Needed: a removable panel that closes two access openings in the front bulkhead of an uncrewed boat, on the starboard side. 20 a year.

Datum: y to starboard from the centre plane, z up from the line where the bulkhead's face turns from upright to raked 21.8° aft.
- Openings: 600 mm wide, centred at y 560; 90 mm high at z -79, and 100 mm high at z 86.
- Captive M6 nuts in the bulkhead: y 195 and 955 at z -89; y 195 and 950 at z 71. The bulkhead is welded, so they stray a little.
- Space: y 155 (an open well) to 992 (the cowl's side); z -157 to 179 (the cowl's underside). At the outer top corner the underside falls 1.125 per mm from y 919, z 179, and this corner is rounded to a radius of 57 mm.
- A lip of the cowl hangs down to z 158, 3 mm ahead of the bulkhead's face.
- Waves strike at 6.6 kPa; salt water.

The panel only has to lie flat on the bulkhead and carry wave pressure across the openings. In 2 mm 5052 sheet, a 100 mm span under 6.6 kPa sees 0.75 × 0.0066 × 100² / 2² = 12 MPa, so no stiffeners are needed. Two millimetres also fits behind the cowl's lip with 1 mm to spare.

One bend of 21.8° with a 4 mm inside radius follows the bulkhead's turn. The panel spans y 157 to 990, 2 mm clear of the well and the cowl's side. It runs from z -138 to 172, so its top tucks 14 mm behind the lip and sheds spray. The outer top corner is cut off parallel to the cowl's slope.

The four screw holes are 7.5 mm for M6, which takes up the weldment's error. It is cut by laser, folded and powder-coated.

The part in CadQuery (millimetres):

```python
"""Front panel starboard, drawn in the boat's coordinates: x runs aft from the bow, y to starboard, z up from the skegs.

The line where the bulkhead's face turns, the brief's z 0, lies at x 981, z 1073.8.
"""

import math
import cadquery as cq

TOP = 1256
TOP_HALF = 920
BEAM, KNEE = 1112, 1040
FLARE_X, FLARE = 1920, 7  # ahead of this the skirts turn in
SKIRT_T = 4
SKIN_T = 2
COWL_X = 975
COWL_KNEE = 1075
COWL_RAKE = 0.4
PANEL_INSET, PANEL_LOW = 4, 936
PANEL_SCREWS = [(955, 985), (950, 1145), (195, 985), (195, 1145)]
HOOP_T = 4
SEAL_GAP = 4
HOOP_INSET = SKIN_T + SEAL_GAP
WELL_HALF = 155
SLOPE = (TOP - KNEE) / (BEAM - TOP_HALF)
TURN_IN = math.tan(math.radians(FLARE))


def breadth(x, inset=0):
    """Half breadth of the skirts."""
    return BEAM - inset if x >= FLARE_X else BEAM - (FLARE_X - x) * TURN_IN - inset * math.hypot(1, TURN_IN)


def slope_z(y, inset=0):
    return TOP - (y - TOP_HALF) * SLOPE - inset * math.hypot(1, SLOPE)


def slope_y(z, inset=0):
    return TOP_HALF + (TOP - z - inset * math.hypot(1, SLOPE)) / SLOPE


def front_x(z, inset=0):
    """The body's front: upright, then raked."""
    return COWL_X + max(inset, (z - COWL_KNEE) * COWL_RAKE + inset * math.hypot(1, COWL_RAKE))


def front_knee(inset):
    return COWL_KNEE - inset * (math.hypot(1, COWL_RAKE) - 1) / COWL_RAKE


def on_front(y, z, inset):
    """A workplane on the front, whose x runs to starboard, y up the face and z into the body."""
    return cq.Workplane(
        cq.Plane(origin=(front_x(z, inset), y, z), xDir=(0, 1, 0), normal=(1, 0, -COWL_RAKE * (z > COWL_KNEE)))
    )


WELL_TOP = TOP - HOOP_INSET - HOOP_T

BEND = 4  # inside radius
RAKE_LENGTH = math.hypot(1, COWL_RAKE)  # along the raked face, per unit of height

edge = SKIRT_T + 2
inner, outer = WELL_HALF + 2, breadth(COWL_X + PANEL_INSET, edge)
front, back = COWL_X + PANEL_INSET, COWL_X + PANEL_INSET + SKIN_T
knee, back_knee = front_knee(PANEL_INSET), front_knee(PANEL_INSET + SKIN_T)
top_x = front_x(WELL_TOP, PANEL_INSET)
middle = (inner + outer) / 2

# the bent sheet, seen from the side
panel = (
    cq.Workplane("XZ", origin=(0, inner, 0))
    .polyline([
        (front, PANEL_LOW),
        (back, PANEL_LOW),
        (back, back_knee),
        (top_x + SKIN_T / RAKE_LENGTH, WELL_TOP - SKIN_T * COWL_RAKE / RAKE_LENGTH),
        (top_x, WELL_TOP),
        (front, knee),
    ])
    .close()
    .extrude(inner - outer)
    .edges(cq.selectors.NearestToPointSelector((front, middle, knee)))
    .fillet(BEND + SKIN_T)
    .edges(cq.selectors.NearestToPointSelector((back, middle, back_knee)))
    .fillet(BEND)
)

# the upper outer corner follows the body's slope; the cowl's inner face lies 4 inside it
corner = (
    on_front(0, WELL_TOP, PANEL_INSET)
    .polyline([
        (outer, (slope_z(outer, edge + 8) - WELL_TOP) * RAKE_LENGTH),
        (outer, 0),
        (slope_y(WELL_TOP, edge + 8), 0),
    ])
    .close()
    .extrude(2 * SKIN_T, both=True)
)
panel = panel.cut(corner)

for y, z in PANEL_SCREWS:
    panel = panel.cut(on_front(y, z, PANEL_INSET).circle(7.5 / 2).extrude(5))

result = panel
```
